Two of these, turned 180° to each other, carry a pitcher gripper's fingers. Datum: pinion axis x = y = 0, guide floor z = 0.

- Pinion: bronze, module 0.8, 16 teeth, 20°.
- Guide: y = 5.5 to 20.65, z = 0 to 8.1, open at both ends toward the gripper's tube, whose bore is 65 mm round the pinion axis.
- Cover: z = 8.1 to 13.1, with a slot 7.6 mm wide centred on y = 14, from x = −8.5 to 11. An O-ring of 1.5 mm cord lies round it, centred 1.9 mm outside its edge, and wipes this part. The slot must never open to the inside.
- Finger: its flat back is at x = 3 when the pads touch the handle. Two M3 screws at y = 14, z = 17.6 and 25.1.

From there it travels 8 mm outward and 2.5 mm inward; the slot's outer end stops it. Drive 62 N; grip 35 N at z = 51. Milk and cleaner outside, grease inside. 2,000 a year.

Part of this piece stands in milk splashes and part slides in grease, so it is stainless. Grade 303 machines easily and runs well against the bronze pinion. Bar and tongue are milled in one piece from flat bar, then toothed and tapped; a screwed-on tongue could work loose under the tipping load.

The O-ring sets the bar's size. Its flat top must stay under the whole ring through 10.5 mm of travel, which takes x = −19.2 to 16.2. I make it −20 to 16.5, and 15 mm wide. Nine tooth gaps cover the stroke with room at both ends.

The tongue is 9 × 7 mm with rounded corners, 0.3 mm clear of the slot's sides. At the lower screw hole, less hole and corners, its section modulus is 46.5 mm³, so 35 N gives at most 35 × 33.5 / 46.5 = 25 MPa in bending.

A pocket in the sole, 30 × 10 × 5.5 mm, saves weight and holds grease. It leaves 2.5 mm under the O-ring's path and 1.1 mm behind the tooth roots.

The part in FreeCAD (millimetres):

```python
"""Rack. Its top shuts the cover's slot over the whole stroke.
Here z = 0 is the face of the arm's tool flange, and the guide floor lies at z = 94.9; x and y are the brief's."""

import math
import FreeCAD as App
import Part
from FreeCAD import Vector

EDGE = 0.3  # how far a hole's cutter starts outside the face
SHELL_END = 108
COVER_T = 5
COVER_Z = SHELL_END - COVER_T
MODULE = 0.8
PINION_TEETH = 16
RACK_H = 8
RACK_BACK = 20.6
RACK_ENDS = (-20, 16.5)
RACK_GAPS = range(-5, 4)
PINION_R = MODULE * PINION_TEETH / 2
RACK_Z = COVER_Z - RACK_H - 0.05
RACK_POCKET = (-12, 8, 13.5, 10, 5.5)  # in its sole, filled with grease: centres of its ends, y, width and depth
TONGUE_L = 9
TONGUE_W = 7
TONGUE_Y = 14
TONGUE_TOP = 124
TONGUE_CORNER = 1.5
FINGER_SCREWS = (112.5, 120)
FINGER_SCREW_D = 3
PAD_T = 1
HANDLE_T = 4

FINGER_FACE = HANDLE_T / 2 + PAD_T


def upright_edges(box):
    return [e for e in box.Edges if e.BoundBox.ZLength > 1]


def rack_bar():
    y = PINION_R - MODULE
    bar = Part.makeBox(RACK_ENDS[1] - RACK_ENDS[0], RACK_BACK - y, RACK_H, Vector(RACK_ENDS[0], y, RACK_Z))
    return bar.makeFillet(3, [e for e in upright_edges(bar) if abs(e.CenterOfMass.y - RACK_BACK) < 0.01])


def rack_tongue():
    corner = Vector(FINGER_FACE - TONGUE_L, TONGUE_Y - TONGUE_W / 2, RACK_Z)
    tongue = Part.makeBox(TONGUE_L, TONGUE_W, TONGUE_TOP - RACK_Z, corner)
    return tongue.makeFillet(TONGUE_CORNER, upright_edges(tongue))


def tooth_gap(x):
    points = [
        Vector(x + side * (pitch / 4 - y * slope), PINION_R + y, RACK_Z)
        for side, y in ((-1, -1.5), (1, -1.5), (1, 1.25 * MODULE), (-1, 1.25 * MODULE))
    ]
    return Part.Face(Part.makePolygon(points + points[:1])).extrude(Vector(0, 0, RACK_H))


def grease_pocket():
    start, end, middle, width, depth = RACK_POCKET
    r = width / 2
    a = Vector(start, middle - r, RACK_Z)
    b = Vector(end, middle - r, RACK_Z)
    c = Vector(end, middle + r, RACK_Z)
    d = Vector(start, middle + r, RACK_Z)
    outline = Part.Wire([
        Part.LineSegment(a, b).toShape(),
        Part.Arc(b, Vector(end + r, middle, RACK_Z), c).toShape(),
        Part.LineSegment(c, d).toShape(),
        Part.Arc(d, Vector(start - r, middle, RACK_Z), a).toShape(),
    ])
    return Part.Face(outline).extrude(Vector(0, 0, depth))


def rack_holes():
    return [
        Part.makeCylinder(FINGER_SCREW_D / 2, EDGE + TONGUE_L + 1, Vector(FINGER_FACE + EDGE, TONGUE_Y, z), Vector(-1, 0, 0))
        for z in FINGER_SCREWS
    ]


pitch, slope = math.pi * MODULE, math.tan(math.radians(20))

rack = rack_bar().fuse(rack_tongue()).removeSplitter()
for tool in [tooth_gap(k * pitch) for k in RACK_GAPS] + [grease_pocket()] + rack_holes():
    rack = rack.cut(tool)

result = rack.removeSplitter()
Part.show(result)
```
